Inside a motor, the outer ring of a ball bearing has to be clamped against its shoulder so that it can take 220 N of thrust inward. Taking the ring's exposed face as datum, the ring runs from about 38.5 to 47 mm in diameter and stands 0.15 mm proud of a 61 mm boss, which has four M3 threads on a 55 mm circle at 45 degrees. A 27 mm shaft collar turns in the middle, and the winding's insulation begins 5.5 mm from the datum and must not be touched. The shop needs 3,000 a year, for service at about 105 C.

The plate must press on the ring, not on the boss. The ring's 0.15 mm stand-out ensures that: the screws pull the plate toward the boss and the ring takes the force. Thrust adds only 220/4 = 55 N a screw.

With 5.5 mm to the winding, a 3 mm plate leaves 2.5 mm, provided that nothing stands on it. The four holes are therefore countersunk so that the M3 heads finish flush, with about 1.3 mm of full metal below each cone.

The 41 mm opening bears on the outer ring over some 3 mm of radius, keeps off the bearing's shield and clears the turning collar by 7 mm all round. The outside is 68 mm, which leaves 3 mm of metal beyond the screw heads.

A flat disc in S235 is laser-cut, countersunk in a jig and zinc plated.

The model, in build123d:

```python
"""Bearing plate."""

import math
from build123d import *

PLATE_D, PLATE_BORE, PLATE_THICK, PLATE_SCREW_CIRCLE = 68, 41, 3, 55
PLATE_SCREW_HEAD = 6.72
PLATE_SCREW_HOLE = 3.4


def polar(radius, angle):
    return radius * math.cos(math.radians(angle)), radius * math.sin(math.radians(angle))


PLATE_SCREWS = [polar(PLATE_SCREW_CIRCLE / 2, 45 + 90 * k) for k in range(4)]

# clamps the locating bearing's outer ring against its shoulder; sunk heads keep clear of the end turns
with BuildPart() as plate:
    with BuildSketch():
        Circle(PLATE_D / 2)
        Circle(PLATE_BORE / 2, mode=Mode.SUBTRACT)
    extrude(amount=PLATE_THICK)
    with Locations(*[(*at, PLATE_THICK) for at in PLATE_SCREWS]):
        CounterSinkHole(PLATE_SCREW_HOLE / 2, PLATE_SCREW_HEAD / 2, PLATE_THICK, 90)

result = plate.part
```
